The processor board of a bench instrument stands upright beside the cabinet's left wall. Design what carries it.

Datums: x from the cabinet's left side, y forward from the rear panel's inner face, z up from the deck.

- Board: 240 x 180 mm, its back in the plane x = 38.5, parts facing left. Nine 3.2 holes at y 43.5, 158.5 and 273.5, z 68.5, 153.5 and 238.5.
- Deck: M3 nuts at x 57, y 23.5, 248.5 and 368.5.
- Rear panel: one 3.4 hole at x 57, z 248.5, reached from outside.
- Power supply: begins at x 69.
- Disk drive bracket: begins at y 393.5.
- Top cover: at z 282.5.
- Cables up to 4 mm thick cross from the board's side at y 88 to 149, z 34 to 45.

The load is the board and hands pushing plugs on. Dry indoor air; 2,000 a year.

A single bent sheet can be wall, foot and rear flange at once. I use 1.5 mm DC01, laser cut, bent and zinc plated; press tools would not pay at 2,000.

The wall's left face is at x = 45, which leaves 6.5 behind the board for solder joints. Nine self-clinching standoffs, 8 long, set the board's plane. The middle row and column keep so long a board from bowing when a plug is pushed on.

Foot and flange both turn right, to x = 65, so they stay clear of the supply and the board's side stays free. Three holes in the foot meet the deck's nuts. The flange carries its own clinch nut, because its screw comes from outside. With screws on two faces at right angles, the wall's rear end cannot lean. Its front end has only the foot: if the 380 mm of sheet bent from there alone, 50 N at z 215 would push it over by 50 x 215³ / (3 x 210,000 x 107) = 7 mm. The flange takes part of that and the steel springs back, but a hand must back the wall while the front plugs are pushed on. Foot and flange each stop 4 short of their common corner, so both can be bent.

A 100 x 34 opening passes the cables, and there is a smaller one further forward. A bare laser-cut edge can chafe them, so the cables' opening gets push-on edge strip for 1.5 mm sheet on all four sides, after plating and before they are laid. Each side has its own length, because the strip can't follow the square corners. The highest cable reaches z 45 + 2 = 47 and the opening ends at 50.5, so a strip that stands at most 2 into the opening leaves 1.5 above the cable.

The model, in build123d:

```python
"""Board bulkhead.

Here y runs backward from the cabinet's front, and z up from under its feet:
the rear panel's inner face is at y = 568.5, and the deck at z = 301.5.
"""

from math import cos, radians, sin, tan
from build123d import *

ADD = Mode.ADD
CUT = Mode.SUBTRACT
AXES = {"X": Vector(1, 0, 0), "Y": Vector(0, 1, 0), "Z": Vector(0, 0, 1)}


def ring(radius, count, first=0, about=(0, 0)):
    """Points evenly round a circle."""
    turns = [radians(first + 360 * k / count) for k in range(count)]
    return [(about[0] + radius * cos(a), about[1] + radius * sin(a)) for a in turns]


def grid(us, vs):
    return [(u, v) for u in us for v in vs]


def around(middle, size):
    return middle - size / 2, middle + size / 2


def shifted(points, by):
    return [(u + by[0], v + by[1]) for u, v in points]


WIDTH, DEPTH, HEIGHT = 445, 571, 585
FLOOR, FRONT = 15, 75  # underside of the chassis; face of the front frame
SHEET, SKIN = 1.5, 1.0  # chassis and outer panels
M3 = 3.4
M3_NUT = 4.2
DISK_AT = (66, 349.5)
BAY_SCREWS, SYRINGE_STAY = grid((318, 430), (44, 312, 560)), (318, 495)
DIMPLES = [(128, 101), (128, 492)]
SIDE_SCREWS_Z, TOP_SCREWS, TOP_CATCH = (100, 480), grid((100, 345), (573,)), (368, 573)
REAR_COVER_SCREWS = grid((98, 262), (305, 353))
HEATER_X, HEATER_Y, HEATER_Z = (448, 602), (130, 445), (28, 581)
SHELF = 172
DETECTOR_SIZE = (284, 503, 188)
CHASSIS_X = (4, WIDTH - 4)
REAR = DEPTH - SKIN
PAN_X, PAN_Y = (CHASSIS_X[0] + SHEET, CHASSIS_X[1] - SHEET), (FRONT + SHEET, REAR - SHEET)
BASE = FLOOR + SHEET
DECK = 301.5
RELIEF = 4
FEET = grid((25, 420), (115, 530))
BOARD_WALL, VALVE_WALL, BULKHEAD_TOP = 45, 345, 570
PROCESSOR_SIZE = (240, 180)
BOARD_MARGIN = 5
STANDOFF = 8
SENSOR_EARS = 24
NEMA23 = 57
CARRIER_AT = (WIDTH / 2, 258)
CARRIER_RADIUS = 110
STATION_ANGLE = -18
MAGNET_RADIUS = 42
LINER_SCREWS = [(25.5, 190), (419.5, 150), (25.5, 440), (305, 452)]
BRIDGE_SCREWS = grid((222, 264), (289.5,))
REED_ANGLE = 225
STATION = ring(CARRIER_RADIUS, 1, STATION_ANGLE, CARRIER_AT)[0]
CARRIER_HOUSING_SCREWS = ring(19, 3, 90)
DRIVE_FRAME_LEG = 48
HUB_HEIGHT = 10
WHEEL = 0.8
CARRIER_HUB = DECK + 14
LIFT_PIN = 345
LIFT_SENSOR = 47
SYRINGE_SCREW = (366, 96)
SYRINGE_WEB = 329
SYRINGE_SHEET = 2
CARRIAGE_Z = (400, 420)
SYRINGE_FLAG = 3
PUMP_Z = 95
PUMP_TRAY_SCREWS, DEGASSER_TRAY_SCREWS, DEGASSER_TRAY_TOP = grid((33, 277), (170, 310)), grid((302, 430), (140, 450)), 30
VENT_WALL, VENT_BRACKET_SCREWS, PUMP_TRAY_TOP = 135, grid((146, 164), (158,)), PUMP_Z - NEMA23 / 2
TRAY_RIM = 8
SPILL_SCREWS = grid((100, 304), (87,))
LEAK_PROBE = (330, 104)
OVEN_WEB = 200
OVEN_FAN_AT = (526, 530)
ELEMENT_Z = 380
DUCT_Z = (222, 556)
BENCH_Z = (SHEET, 78)
BEAM = 44
FILTER_AT = (76, BEAM)
FILTER_BRACKET_SCREWS = grid(FILTER_AT[:1], (146, 157))
DETECTOR_FEET, HOOD_SCREWS = grid((17, 267), (156, 480)), grid((70, 483), (13,))


def spot(axis, uv, w):
    u, v = uv[:2]
    return Vector({"X": (w, u, v), "Y": (u, w, v), "Z": (u, v, w)}[axis])


def rect(us, vs, r=0):
    return [(us[0], vs[0], r), (us[1], vs[0], r), (us[1], vs[1], r), (us[0], vs[1], r)]


def corners(points):
    return zip(points[-1:] + points[:-1], points, points[1:] + points[:1])


def sketch(axis, points, w):
    """A closed outline across the axis at w, with its rounded corners."""
    edges, ends = [], []
    for before, corner, after in corners(points):
        start = end = tip = spot(axis, corner, w)
        if r := corner[2] if len(corner) > 2 else 0:
            a, b = ((spot(axis, p, w) - tip).normalized() for p in (before, after))
            half = radians(a.get_angle(b)) / 2
            start, end = tip + a * r / tan(half), tip + b * r / tan(half)
            edges.append(Edge.make_three_point_arc(start, tip + (a + b).normalized() * (r / sin(half) - r), end))
        ends.append((start, end))
    edges += [Edge.make_line(a[1], b[0]) for a, b in zip(ends, ends[1:] + ends[:1]) if (a[1] - b[0]).length > 1e-6]
    return Face(Wire(edges))


def leftward(before, corner, after, by):
    """The corner moved to the left of its path, and whether the path turns left there."""
    a, b = (Vector(q[0] - p[0], q[1] - p[1]).normalized() for p, q in ((before, corner), (corner, after)))
    move = Vector(-a.Y - b.Y, a.X + b.X) * (by / (1 + a.dot(b)))
    return corner[0] + move.X, corner[1] + move.Y, a.cross(b).Z > 0


def prism(axis, points, span, mode=ADD):
    extrude(sketch(axis, points, span[0]), span[1] - span[0], dir=AXES[axis], mode=mode)


def block(xs, ys, zs, mode=ADD):
    prism("Z", rect(xs, ys), zs, mode)


def seats(axis, points, w, way=1):
    """Places on the face at w whose z points along the axis (way 1) or against it (way -1)."""
    across = AXES["Y" if axis == "X" else "X"]
    return [Location(Plane(spot(axis, p, w), across, AXES[axis] * way)) for p in points]


def drilled(places, d, depth=8):
    """A hole under each screw's place."""
    with Locations(*places):
        Cylinder(d / 2, depth, align=(Align.CENTER, Align.CENTER, Align.MAX), mode=CUT)


def folded(axis, path, span, t=SHEET):
    """Sheet bent along a path, with an inside radius of one thickness; the path is the face outside the first bend."""
    beyond = lambda p, q: (2 * p[0] - q[0], 2 * p[1] - q[1])
    long = [beyond(path[0], path[1]), *path, beyond(path[-1], path[-2])]
    hand = leftward(*path[:3], t)[2]
    near, far = [], []
    for k, corner in enumerate(path):
        u, v, left = leftward(*long[k:k + 3], t if hand else -t)
        radii = (0, 0) if k in (0, len(path) - 1) else (2 * t, t) if left == hand else (t, 2 * t)
        near.append((*corner, radii[0]))
        far.append((u, v, radii[1]))
    prism(axis, near + far[::-1], span)


def place(origin, x=(1, 0, 0), z=(0, 0, 1)):
    return Location(Plane(origin, x, z))


def on(where, points, z=0, way=1):
    """Seats at these points of a placed piece."""
    return [where * seat for seat in seats("Z", points, z, way)]


def ears(where, pitch, z=2):
    return on(where, ring(pitch / 2, 2), z)


def beyond(screws, grip):
    """The places of self-clinching nuts, so far under these screws' heads."""
    return [seat * Pos(0, 0, -grip) * Rot(180, 0, 0) for seat in screws]


def unit_screws(kind, *units):
    return [seat for where in units for seat in ears(where, PITCH[kind])]


def sensor_screws(*sensors):
    return [seat for where in sensors for seat in ears(where, SENSOR_EARS, 3)]


def board_holes(size):
    """At the corners; a long board is held halfway too."""
    return grid(*[(BOARD_MARGIN, *[side / 2] * (side > 150), side - BOARD_MARGIN) for side in size])


def standoffs(size, *boards):
    return [seat for where in boards for seat in on(where, board_holes(size), -STANDOFF)]


LEFT = (-1, 0, 0)
RIGHT = (1, 0, 0)
FORE = (0, -1, 0)
BACK = (0, 1, 0)
UP = (0, 0, 1)
CARRIER = Pos(*CARRIER_AT)
LIFT = Pos(*STATION)
PITCH = {"degasser": 170, "vacuum": 84, "wash": 44, "mixer": 56, "vent": 40, "filter": 24, "tee": 24, "transducer": 36, "valve": 44, "supply": 230,
         "small supply": 150, "probe": 24, "door": 24, "element": 170, "lamp": 42, "cell": 40, "inlet": 58, "serial": 25, "bus": 47, "signal": 56, "heater": 40}
DEGASSER, VACUUM_PUMP = (place((366, y, DEGASSER_TRAY_TOP), BACK) for y in (215, 375))
SEAL_WASH_PUMP = place((366, 455, DEGASSER_TRAY_TOP))
MIXER, LEAK_SENSOR = (place((*at, BASE + TRAY_RIM)) for at in ((155, 104), LEAK_PROBE))
VENT_VALVE, FILTER = place((155, VENT_WALL, 95), UP, FORE), place((155, VENT_WALL, 138), RIGHT, FORE)
PUMP_TRANSDUCERS = [place((x, 195, PUMP_TRAY_TOP), BACK) for x in (135, 175)]
VALVES = [place((VALVE_WALL, y, z), UP, RIGHT) for y, z in grid((345, 405), (400, 480))]
LOOP_TRANSDUCER, NEEDLE_WASH_PUMP = (place((VALVE_WALL, 475, z), UP, RIGHT) for z in (400, 480))
BYPASS_TEE = place((396, 320, DECK + TRAY_RIM), BACK)
SUPPLY = place((125, 400, DECK), BACK)
REED = LIFT * Rot(0, 0, REED_ANGLE) * place((MAGNET_RADIUS, 0, DECK), BACK)
DOOR_SENSOR = place((200, FRONT, 332), RIGHT, FORE)
SMALL_FAN_HOLES = [(-16, -16), (16, 16)]
PROCESSOR = place((BOARD_WALL + SHEET - STANDOFF, 530, 365), FORE, LEFT)
DISK_BRACKET_SCREWS = seats("Z", grid(around(DISK_AT[0], 40), (165,)), DECK + SHEET)
BULKHEAD_FEET = [seats("Z", grid((x,), ys), DECK + SHEET) for x, ys in ((BOARD_WALL + 12, (200, 320, 545)), (VALVE_WALL - 12, (310, 470, 545)))]
BULKHEAD_BACKS = seats("Y", grid((BOARD_WALL + 12, VALVE_WALL - 12), (550,)), REAR)
DRIVE_FRAME_SCREWS = on(CARRIER, grid(around(0, 2 * DRIVE_FRAME_LEG + 20), (-18, 18)), DECK + SHEET)
LIFT_BRACKET_SCREWS = on(LIFT, grid((-10, 10), (LIFT_SENSOR + 13,)), DECK + SHEET)
SYRINGE_FEET = seats("Z", grid((SYRINGE_WEB - 14,), (95, 143)), DECK + SYRINGE_SHEET)
BRIDGE_ENDS = [seats("X", BRIDGE_SCREWS, PAN_X[0], -1), seats("X", BRIDGE_SCREWS, PAN_X[1])]
SIDE_SCREWS = [seats("Y", grid((x,), SIDE_SCREWS_Z), DEPTH) for x in (14, WIDTH - 14)]
CARRIER_SENSOR = CARRIER * place((-DRIVE_FRAME_LEG, 0, CARRIER_HUB + HUB_HEIGHT + WHEEL / 2), UP, LEFT)
LIFT_HOME = LIFT * place((0, LIFT_SENSOR, LIFT_PIN), RIGHT, BACK)
SYRINGE_SENSOR = place((SYRINGE_WEB, SYRINGE_SCREW[1] + SYRINGE_FLAG, sum(CARRIAGE_Z) / 2), BACK, LEFT)
ELEMENT = place((OVEN_FAN_AT[0], OVEN_WEB + SHEET, ELEMENT_Z), UP, BACK)
OVEN_FAN = place((OVEN_FAN_AT[0], OVEN_WEB + SHEET, OVEN_FAN_AT[1]), RIGHT, BACK)
DUCT_SCREWS = seats("Y", grid((OVEN_FAN_AT[0],), (DUCT_Z[0] - 10, DUCT_Z[1] + 10)), OVEN_WEB + 2 * SHEET)
OVEN_FEET = seats("Z", grid((505, 547), (OVEN_WEB + 14,)), SHELF + SHEET)
HOOD_BACK_SCREWS = seats("Y", grid((HEATER_X[1] - 11,), (100, 520)), HEATER_Y[1])
HOOD_FOOT_SCREWS = seats("Z", grid((HEATER_X[1] - 11,), (190, 380)), HEATER_Z[0] - SKIN, -1)
DETECTOR_SUPPLY, LAMP_SUPPLY = place((228, 380, SHEET), BACK), place((100, 400, SHEET))
TWO_SHEETS, LUG_AND_SHEET, LUG_AND_TRAY = 2 * SHEET, 2 + SHEET, 2 + TRAY_RIM + SHEET
LEAK_TRAY_SCREWS = unit_screws("mixer", MIXER) + unit_screws("probe", LEAK_SENSOR)
NUTS = {
    "base pan": seats("Z", FEET, BASE) + seats("Z", PUMP_TRAY_SCREWS + DEGASSER_TRAY_SCREWS, FLOOR, -1) + beyond(LEAK_TRAY_SCREWS, LUG_AND_TRAY),
    "vent bracket": beyond(unit_screws("vent", VENT_VALVE) + unit_screws("filter", FILTER), LUG_AND_SHEET),
    "pump tray": beyond(unit_screws("transducer", *PUMP_TRANSDUCERS), LUG_AND_SHEET) + seats("Z", VENT_BRACKET_SCREWS, PUMP_TRAY_TOP - SHEET, -1),
    "degasser tray": beyond(unit_screws("degasser", DEGASSER) + unit_screws("vacuum", VACUUM_PUMP) + unit_screws("wash", SEAL_WASH_PUMP), LUG_AND_SHEET),
    "rear panel": beyond(SIDE_SCREWS[0] + SIDE_SCREWS[1] + seats("Y", TOP_SCREWS + REAR_COVER_SCREWS, DEPTH), SKIN + SHEET),
    "deck": seats("Z", LINER_SCREWS, DECK) + seats("Z", shifted(CARRIER_HOUSING_SCREWS, CARRIER_AT), DECK - SHEET, -1)
    + beyond(unit_screws("probe", REED) + unit_screws("supply", SUPPLY) + SYRINGE_FEET, LUG_AND_SHEET) + beyond(unit_screws("tee", BYPASS_TEE), LUG_AND_TRAY)
    + beyond(DISK_BRACKET_SCREWS + BULKHEAD_FEET[0] + BULKHEAD_FEET[1] + DRIVE_FRAME_SCREWS + LIFT_BRACKET_SCREWS, TWO_SHEETS),
    "lift bracket": beyond(sensor_screws(LIFT_HOME), 3 + SHEET),
    "drive frame": beyond(sensor_screws(CARRIER_SENSOR), 3 + SHEET),
    "syringe bracket": beyond(sensor_screws(SYRINGE_SENSOR), 3 + SYRINGE_SHEET),
    "valve bulkhead": beyond(unit_screws("valve", *VALVES) + unit_screws("transducer", LOOP_TRANSDUCER) + unit_screws("wash", NEEDLE_WASH_PUMP), LUG_AND_SHEET) + beyond(BULKHEAD_BACKS[1:], TWO_SHEETS),
    "board bulkhead": beyond(BULKHEAD_BACKS[:1], TWO_SHEETS),
    "carrier bridge": beyond(BRIDGE_ENDS[0] + BRIDGE_ENDS[1], TWO_SHEETS),
    "front frame": seats("X", DIMPLES, PAN_X[0]) + seats("X", DIMPLES, PAN_X[1], -1) + seats("Y", BAY_SCREWS, PAN_Y[0]) + seats("Y", [SYRINGE_STAY], FRONT, -1)
    + beyond(unit_screws("door", DOOR_SENSOR), LUG_AND_SHEET),
    "top cover": seats("Y", [TOP_CATCH], PAN_Y[0] + SKIN) + seats("Z", SPILL_SCREWS, HEIGHT - SKIN, -1),
    "heater chassis": beyond(HOOD_BACK_SCREWS + HOOD_FOOT_SCREWS, SKIN + SHEET),
    "heater shelf": beyond(OVEN_FEET, TWO_SHEETS),
    "oven liner": beyond(unit_screws("element", ELEMENT), LUG_AND_SHEET) + beyond(on(OVEN_FAN, SMALL_FAN_HOLES), SHEET) + beyond(DUCT_SCREWS, TWO_SHEETS),
    "detector chassis": seats("X", HOOD_SCREWS, SKIN + SHEET) + seats("X", HOOD_SCREWS, DETECTOR_SIZE[0] - SKIN - SHEET, -1) + seats("Z", DETECTOR_FEET, SHEET)
    + beyond(unit_screws("small supply", DETECTOR_SUPPLY, LAMP_SUPPLY), LUG_AND_SHEET),
    "filter bracket": seats("Z", FILTER_BRACKET_SCREWS, BENCH_Z[1] - SHEET, -1),
}


def nut_holes(piece):
    drilled(NUTS[piece], M3_NUT, 2)


def standoff_holes(places):
    drilled([seat * Pos(0, 0, 3) for seat in places], M3_NUT, 4)


def bulkhead(x, way, front):
    """An upright wall with a foot on the deck and a flange on the rear panel."""
    folded("Y", [(x, BULKHEAD_TOP), (x, DECK), (x + way * 20, DECK)], (front, PAN_Y[1] - RELIEF))
    folded("Z", [(x, front), (x, PAN_Y[1]), (x + way * 20, PAN_Y[1])], (DECK + RELIEF, BULKHEAD_TOP))
    drilled(BULKHEAD_FEET[way < 0], M3)


with BuildPart() as wall:
    bulkhead(BOARD_WALL, 1, 185)
    nut_holes("board bulkhead")
    standoff_holes(standoffs(PROCESSOR_SIZE, PROCESSOR))
    for ys in ((215, 265), (400, 500)):  # the second passes the cables, and gets edge strip on its four sides (not drawn)
        block(around(BOARD_WALL, 6), ys, (318, 352), CUT)

result = wall.part
```
